Between motor and reducer of a robot joint we need a plate that carries the front shaft bearing and keeps the gear grease out of the motor. Datum z = 0 is the reducer's rear face, z toward the reducer.

Motor side: a cup with a Ø85 mouth and a Ø110 rim at z = −3; the coils end at z = −6. The rotor runs with an air gap of 0.5 mm. The bearing is 42 × 7, from z = −5 to 2. A lip seal for the Ø30 shaft, 37 × 4, sits at z = 2.5 to 6.5.

Reducer side: Ø110 outside, with a Ø87 recess 1.6 deep. Round the recess an O-ring, 90 × 1.5, lies in a groove of the reducer's rear face and needs a flat, unbroken face to seal on. Beyond that only the space inside Ø61 is free, up to z = 23.

Twelve M4 screws on Ø102, first at 15°, clamp everything with 200 N·m passing through. Four M2 screws at 0°, 90°, 180° and 270° and a 3 mm pin at 30° share that circle. The shaft can push forward with 250 N. We build 2,000 a year.

The air gap is what matters here: the bearing has to sit true to the motor's cup. Bearing bore, seal bore and the Ø84.99 spigot for the cup all open to the rear, so one chucking cuts them together. The spigot has 0.005 a side, a hundredth of the 0.5 gap. The material is 6061, turned.

The rim is 3 thick, the middle 6. At z = 2 the bore steps from Ø42 to Ø37, and that shoulder takes the 250 N thrust. The seal goes in first and stops against a 1 mm lip; the bearing follows.

Toward the reducer a low Ø86.99 pilot, 1 high, centres the gear and leaves 0.6 to the recess's floor. A Ø45.6 nose carries the seal up to z = 7.5, well inside the free Ø61. The rim has clearance holes for the M4 and M2 screws and a reamed hole for the pin.

CAD program (CadQuery, mm):

```python
"""Front plate 25."""

import math
import cadquery as cq

LEAD_IN = 0.5
GEAR_PLAY = 0.005  # a side, at the pilots between rotor, reducer and output bearing
KEEPER_ANGLES = (0, 90, 180, 270)
CLEARANCE = {2: 2.4, 2.5: 2.9, 3: 3.4, 4: 4.5, 5: 5.5}

journal_d, bearing_d, bearing_width, seal_d, seal_width = 30, 42, 7, 37, 4
plate, spigot = 3, 2
ring_r, ring_screw_r, screw, screws = 55, 51, 4, 12
race_r, stator_r = 45, 42.5

pitch = 360 / screws
front_bearing = -plate - spigot
front_seal = front_bearing + bearing_width + 0.5
nose_top = front_seal + seal_width + 1

KEEPER = 2
CLOCK_PIN = 3


def cornered(points):
    """An outline of (r, z) points; a third number chamfers that corner."""
    out = []
    for before, here, after in zip([points[-1], *points], points, [*points[1:], points[0]]):
        if len(here) == 2:
            out.append(here)
            continue
        for other in (before, after):
            share = here[2] / math.dist(other[:2], here[:2])
            out.append((here[0] + (other[0] - here[0]) * share, here[1] + (other[1] - here[1]) * share))
    return out


bore, seal, pilot, nose = bearing_d / 2, seal_d / 2, race_r - 1.5 - GEAR_PLAY, bearing_d / 2 + 1.8
plate_outline = [
    (bore, front_bearing, LEAD_IN),
    (stator_r - GEAR_PLAY, front_bearing, LEAD_IN),
    (stator_r - GEAR_PLAY, -plate),
    (ring_r, -plate, 0.3),
    (ring_r, 0, 0.3),
    (pilot, 0),
    (pilot, 1, 0.3),
    (nose, 1),
    (nose, nose_top, LEAD_IN),
    (journal_d / 2 + 1, nose_top),
    (journal_d / 2 + 1, nose_top - 1),
    (seal, nose_top - 1),
    (seal, front_bearing + bearing_width, 0.3),
    (bore, front_bearing + bearing_width),
]

result = (
    cq.Workplane("XZ")
    .polyline(cornered(plate_outline))
    .close()
    .revolve(360, (0, 0), (0, 1))
    .copyWorkplane(cq.Workplane("XY"))
    .polarArray(ring_screw_r, pitch / 2, 360, screws)
    .hole(CLEARANCE[screw])
    .polarArray(ring_screw_r, KEEPER_ANGLES[0], 360, len(KEEPER_ANGLES))
    .hole(CLEARANCE[KEEPER])
    .polarArray(ring_screw_r, pitch, 360, 1)
    .hole(CLOCK_PIN)
)
```
